The elbow of a robot arm is open at the rear for fitting its motor and plugs, and needs a lid against dust and splashes. From the forearm's axis, the housing's rim is an arc of 77 mm radius whose tangents run up to a top 110 mm wide and 123 above, with 10 mm corners. The opening lies 13 mm inside it. M4 threads sit at (±70.5, 0), (±24, −66), (±57, 72) and (±40, 116.5), and a gasket 1 mm thick lies between. Loops of thin cable stand up to 6 mm out of the opening, within 50 mm of the axis, and must not be pinched. Output is 400 a year.

The lid must follow an odd outline, press evenly on a gasket, and bulge over the cables. Sheet metal would need a press tool for the bulge. At this volume A356, sand cast over a core, gives the bulge and a stiff rim in one piece. The gasket face and the screws' holes and notches are machined; the rest is painted as cast.

The rim is 6 mm thick. A round cap, 74 mm in radius, stands 20 mm from the face and leaves a room 15 mm deep inside a 5 mm end wall. The loops reach 6 mm, so about 9 is left for cables laid less neatly. The sides lean for draft.

Four of the screws fall within the cap's outline. Notches of 9 mm are cut down its side, so that all eight heads bear on the same 5 mm of metal. At the notches the cap's wall is still about 2.6 mm.

The model, in FreeCAD:

```python
"""Elbow cover. x points to the rear and z up; the forearm's axis lies at y = 0, z = 140, and the gasket face at x = 93."""

import math
import FreeCAD as App
import Part
from FreeCAD import Vector

ELBOW_OFFSET = 140
REAR = Vector(1, 0, 0)
COVER_STOCK = 2
CLEAR = {3: 3.4, 4: 4.5, 5: 5.5, 6: 6.6, 8: 9, 10: 11}


def polar(radius, degrees):
    return radius * math.cos(math.radians(degrees)), radius * math.sin(math.radians(degrees))


BARREL_R = 77
ELBOW_REAR = 93
HOOD_HALF = 55
HOOD_TOP = 263
ELBOW_RIM = 13
COVER_T, CAP_R, CAP_X, CAP_WALL = 6, 74, 113, 5


def on_j4(x):
    return Vector(x, 0, ELBOW_OFFSET)


def hood_section(x, inset=0.0, draft=0.0, radius=10):
    """The barrel with the hood above it, seen along the forearm; draft draws the whole outline in."""
    barrel_r = BARREL_R - inset
    dy, dz = HOOD_HALF - inset, HOOD_TOP - ELBOW_OFFSET
    # direction from the barrel's axis to where the hood's side touches it
    side = math.degrees(math.atan2(dz, dy) - math.acos(barrel_r / math.hypot(dy, dz)))
    c, s = polar(1, side)
    corner_z = HOOD_TOP - radius
    corner_y = (barrel_r - radius - (corner_z - ELBOW_OFFSET) * s) / c

    def on_arc(y, z, r, degrees):
        u, v = polar(r - draft, degrees)
        return Vector(x, y + u, z + v)

    barrel = [on_arc(0, ELBOW_OFFSET, barrel_r, a) for a in (180 - side, 270, side)]
    right = [on_arc(corner_y, corner_z, radius, a) for a in (side, (side + 90) / 2, 90)]
    left = [Vector(p.x, -p.y, p.z) for p in reversed(right)]
    return Part.Wire([
        Part.Arc(*barrel).toShape(),
        Part.LineSegment(barrel[-1], right[0]).toShape(),
        Part.Arc(*right).toShape(),
        Part.LineSegment(right[-1], left[0]).toShape(),
        Part.Arc(*left).toShape(),
        Part.LineSegment(left[-1], barrel[0]).toShape(),
    ])


CAP_SCREW_R = BARREL_R - 6.5
ELBOW_COVER_SCREWS = [(y, ELBOW_OFFSET + z) for y, z in (polar(CAP_SCREW_R, a) for a in (0, 180, 250, 290))] + [(s * y, z) for y, z in ((57, 212), (40, HOOD_TOP - 6.5)) for s in (-1, 1)]
NOTCH_D = 9


def elbow_cover_skin():
    back = ELBOW_REAR - COVER_STOCK
    height = COVER_T + COVER_STOCK
    skin = Part.makeLoft([
        hood_section(back, 0.2),
        hood_section(back + height, 0.2, height * math.tan(math.radians(3))),
    ], True, True)
    cap = Part.makeCone(CAP_R, CAP_R - 1, CAP_X - back - 4, on_j4(back + 4), REAR)
    cap = cap.makeFillet(6, [e for e in cap.Edges if e.CenterOfMass.x > CAP_X - 0.01])
    skin = skin.fuse(cap).removeSplitter()
    root = [e for e in skin.Edges
            if isinstance(e.Curve, Part.Circle)
            and abs(e.Curve.Radius - CAP_R) < 0.5
            and e.Curve.Center.x < ELBOW_REAR + COVER_T + 1]
    return skin.makeFillet(2, root)


def elbow_cover_room():
    """The room for the loops of the leads."""
    back = ELBOW_REAR - COVER_STOCK
    end = CAP_X - CAP_WALL
    room = Part.makeCone(BARREL_R - ELBOW_RIM, BARREL_R - ELBOW_RIM - 1.5, end - back, on_j4(back), REAR)
    return room.makeFillet(4, [e for e in room.Edges if e.CenterOfMass.x > end - 0.01])


cover = elbow_cover_skin().cut(elbow_cover_room())
# the gasket face
cover = cover.cut(Part.makeBox(100, 400, 400, Vector(ELBOW_REAR - 100, -200, ELBOW_OFFSET - 200)))

floor = ELBOW_REAR + COVER_T - 1
for y, z in ELBOW_COVER_SCREWS:
    cover = cover.cut(Part.makeCylinder(NOTCH_D / 2, CAP_X - floor, Vector(floor, y, z), REAR))
    cover = cover.cut(Part.makeCylinder(CLEAR[4] / 2, COVER_T - 1, Vector(ELBOW_REAR, y, z), REAR))

result = cover.removeSplitter()
Part.show(result)
```
